The upper body of a serving robot, a fixed figure with a tray held out in front, stands on one upright. That upright is your part. Heights are from the floor.

It starts on a steel foot plate at 422 mm and ends under a steel cap plate at 1,137 mm. A waist plate surrounds it at 903 to 907 mm. On its rear face sits a 24 mm wide steel pad, from 985 to 1,115 mm. All four are welded on. A cable bundle climbs behind it, so stay within 26 mm of the axis on that side.

Tray and dishes weigh 13 kg, 369 mm ahead of the axis. A guest may also push sideways with 100 N at 1,169 mm. The tray should not visibly dip when it is loaded. Indoors, 150 a year.

The tray gives 13 × 9.81 × 0.369 = 47 N·m all the way down, and a side push adds 100 × 0.747 = 75 N·m at the foot. Stiffness matters more than strength here, because any lean at the top shows at the tray.

I take square steel tube, 40 × 40 × 2 mm, sawn to 715 mm. Its flat faces suit the pad, and mild steel welds to the plates without fuss. The section modulus is 3,470 mm³, so both moments together give (47 + 75)/3.47 = 35 MPa at a corner. The tray's moment tilts the top by 0.0023 rad, which lowers the tray by 0.85 mm. A 25 mm tube of the same wall would carry the load too, but would let the tray dip 4 mm.

It has no holes, so no section is weaker than the rest. The cables run outside it. It weighs about 1.65 kg.

CAD program (OpenSCAD, mm):

```openscad
// Column. z = 0 is the tube's lower end, 422 mm above the floor.

$fn = 96;

SHOULDER_Z = 1169;
PLATE_Z = 20;
PLATE_T = 4;
PLATE_TOP = PLATE_Z + PLATE_T;
POST_L = 190;
DECK_T = 5;
DECK_Z = PLATE_TOP + POST_L;
DECK_TOP = DECK_Z + DECK_T;
TOP_Z = DECK_TOP + POST_L;
TOP_TOP = TOP_Z + DECK_T;
COLUMN = 40;
TUBE_WALL = 2;
TUBE_R = 4;
FOOT_T = 8;
CAP_T = 6;
COLUMN_Z = TOP_TOP + FOOT_T;
COLUMN_TOP = SHOULDER_Z - COLUMN / 2 - 2 * CAP_T;

module rounded_square(size, radius) {
    offset(r = radius)
        square(size - 2 * radius, center = true);
}

module box_section(size, radius) {
    difference() {
        rounded_square(size, radius);
        rounded_square(size - 2 * TUBE_WALL, radius - TUBE_WALL);
    }
}

size = COLUMN;
length = COLUMN_TOP - COLUMN_Z;

linear_extrude(height = length)
    box_section(size, TUBE_R);
```
